An incubator's mains electronics sit in a space at the top of the cabinet. This piece covers that space and comes off for service, with a tool only.
- Covers the cabinet from side to side, 810 mm, and from the header's rear edge to the back, 639 mm.
- Lies on inward flanges of the sides (30 wide) and the back (20 wide). These are 0.8 below the header's top, and the two tops should be flush.
- M4 threads in the side flanges, 386 either side of the centre line, at 54, 319.1 and 584 behind the header's rear edge.
- At the front nothing supports it between the sides' folds, which are 750 apart.
- Must take an earth connection. Dry lab, wiped with a damp cloth.
- 400 a year.

Flush with a step of 0.8 means a 0.8 mm sheet, so the lid is DC01 steel, laser cut, folded once and powder coated. An earth tab is welded on before coating and masked from the paint.

Three edges rest on flanges and can stay flat. The front edge spans 750 mm with nothing under it, and a bare 0.8 sheet would sag and rattle there. It gets a flange turned down 20 mm. This is 748 long, so it drops between the sides' folds with 1 mm to spare at each end.

Six holes of 4.8 take the M4 screws. The 0.4 of play all round absorbs the error of a welded shell, which matters because the screws sit in two rows 772 apart.

The model, in FreeCAD:

```python
"""Lid. The origin is the middle of its underside, and y runs to the back.

LID_INSET, MID_Y, DEPTH and LID_Y count from a plane 1 mm (SKIN_T) ahead of the header's rear edge.
"""

import math

import FreeCAD as App
import Part
from FreeCAD import Vector

SHELL_T = 0.8
SKIN_T = 1
BEND_R = 1
LAP, LIP = 30, 20  # width of the sides' flanges; depth of the lid's own front flange
CLEAR = 4.8
WIDTH = 810
DEPTH = 640
IN_D = DEPTH - SKIN_T - SHELL_T
MID_Y = SKIN_T + IN_D / 2
BETWEEN = WIDTH - 2 * LAP - 2  # a flange between those of the sides
EDGE_X = WIDTH / 2 - LAP + 11
LID_INSET = 55
BOTH = (-1, 1)

LID_Y = (SKIN_T + DEPTH) / 2
LID_SCREWS = [(s * EDGE_X, y - LID_Y) for s in BOTH for y in (LID_INSET, MID_Y, DEPTH - LID_INSET)]

back = (DEPTH - SKIN_T) / 2
front = -back
bend = front + BEND_R + SHELL_T  # where the flat sheet ends and the bend begins

sheet = Part.makeBox(WIDTH, back - bend, SHELL_T, Vector(-WIDTH / 2, bend, 0))


def point(y, z):
    return Vector(-BETWEEN / 2, y, z)


def bend_arc(r):
    c = r * math.sqrt(0.5)
    return Part.Arc(
        point(bend, r - BEND_R), point(bend - c, c - BEND_R), point(bend - r, -BEND_R)
    ).toShape()


lip = Part.makePolygon([
    point(front, -BEND_R),
    point(front, -LIP),
    point(front + SHELL_T, -LIP),
    point(front + SHELL_T, -BEND_R),
])
end = Part.LineSegment(point(bend, 0), point(bend, SHELL_T)).toShape()
profile = Part.Wire([bend_arc(BEND_R + SHELL_T), *lip.Edges, bend_arc(BEND_R), end])
flange = Part.Face(profile).extrude(Vector(BETWEEN, 0, 0))

holes = [Part.makeCylinder(CLEAR / 2, SHELL_T + 2, Vector(x, y, -1)) for x, y in LID_SCREWS]

result = sheet.fuse(flange).removeSplitter().cut(holes)
Part.show(result)
```
